Two corrugated hoses, 34 and 24 mm across, run along a robot's upper arm, and here they must be held fast, so that movement at the shoulder draws no hose away from the elbow. The arm is a tube 88 mm across. With z along it and x outward, the thick hose crosses the anchor's middle plane at x 58, y −36, heading (0.1, 0.7, 0.7), and the thin one at x 55, y 27, heading (−0.4, 0.5, 0.8). A 12 mm wide strap goes round tube, anchor and hoses. The hoses have slack on both sides, so the pull along each is only its weight and stiffness, taken as 20 N. They must come out for replacement without being unplugged. Disinfectant mist settles on everything. 12 a year.

Both hoses cross the tube at a slant, about 45° and 39° to its axis, each in its own direction. Collars at such angles on a curved saddle suit nylon powder printing, which needs no supports. PA12 also flexes enough for the collars' free lips to snap.

The saddle is 16 mm long, so the 12 mm strap lies fully on it, and its 88.1 mm hollow is bonded to the tube.

Each collar is 20 mm long, with a 2.8 mm wall where it stands out of the saddle. Its bore is 0.4 mm over the hose for the middle 10 mm and widens slightly toward both ends, so the hose doesn't bend over an edge. A rib 1.6 mm wide reaches 1.2 mm into one corrugation and takes the pull.

The collars open away from the arm by 0.85 of the hose's diameter. With the strap open, a hose is pressed in or pulled out sideways, its ends still connected. Within the saddle the opening's sides are solid nylon, mostly several times thicker than the collar's wall, and hardly spring. There the hose itself must give, by 2.6 mm a side for the thick one and 1.8 mm for the thin one.

CAD program (build123d, mm):

```python
"""Hose anchor. A saddle under the upper arm's strap. Each hose snaps into a collar whose rib takes a corrugation, so the shoulder's loop draws no slack from elbow and wrist."""

from build123d import *

AIR_HOSE = 34
THIN_HOSE = 24
BOND = 0.05  # clearance of bonded seats
UPPER_D = 88
UPPER_HOSES = ((58, -36, AIR_HOSE + 34), (55, 27, THIN_HOSE + 24))
ANCHOR_WAYS = {AIR_HOSE: (0.1, 0.7, 0.7), THIN_HOSE: (-0.4, 0.5, 0.8)}
ANCHOR_T, ANCHOR_BACK, ANCHOR_COLLAR, ANCHOR_RIB, ANCHOR_THROAT = 16, 22, (3, 20), (1.2, 1.6), 0.85  # collar and rib: depth, width
ANCHOR_LAND = 10  # the straight length of each collar's bore, which flares beyond it
CUT = Mode.SUBTRACT


def frame(origin, x_dir, z_dir):
    return Plane(origin, x_dir, z_dir).location


def outline(plane, *corners):
    """A closed sketch. A third number breaks that corner: a chamfer if positive, a radius if negative."""
    with BuildSketch(plane) as sketch:
        Polygon(*[c[:2] for c in corners], align=None)
        for u, v, *edge in corners:
            if edge:
                corner = sketch.vertices().sort_by_distance((u, v, 0))[0]
                chamfer(corner, edge[0]) if edge[0] > 0 else fillet(corner, -edge[0])
    return sketch.sketch


def section(*corners):
    """Half the section of a round piece, as (diameter, z) corners."""
    return outline(Plane.XZ, *[(d / 2, *rest) for d, *rest in corners])


def strap_sketch(tube, hoses, grow):
    with BuildSketch() as sketch:
        Circle(tube / 2 + grow)
        for x, y, d in hoses:
            with Locations((x, y)):
                Circle(d / 2 + grow)
        make_hull()
    return sketch.sketch


def anchor_seat(d):
    """Where a hose passes the anchor, with z along it and x away from the arm."""
    (x, y, _), along = UPPER_HOSES[d == THIN_HOSE], Vector(ANCHOR_WAYS[d]).normalized()
    return frame((x, y, 0), along.cross(Vector(x, y, 0).cross(along)), along)


(wall, length), (rib, width) = ANCHOR_COLLAR, ANCHOR_RIB
with BuildPart() as anchor:
    extrude(strap_sketch(UPPER_D, UPPER_HOSES, 0), ANCHOR_T / 2, both=True)
    split(bisect_by=Plane.YZ.offset(ANCHOR_BACK), keep=Keep.TOP)
    Cylinder(UPPER_D / 2 + BOND, ANCHOR_T, mode=CUT)
    for d in ANCHOR_WAYS:
        seat, bore = anchor_seat(d), [(d + 0.4, width / 2), (d + 0.4, ANCHOR_LAND / 2), (d + 5, 1.2 * d), (0, 1.2 * d)]
        with Locations(seat):
            Cylinder(d / 2 + wall, length)
            Box(1.2 * d, ANCHOR_THROAT * d, 2.4 * d, align=(Align.MIN, Align.CENTER, Align.CENTER), mode=CUT)
        half = [(d - 2 * rib, width / 2), *bore]
        revolve(seat * section(*half, *[(size, -z) for size, z in reversed(half)]), Axis(seat.position, Plane(seat).z_dir), mode=CUT)

result = anchor.part
```
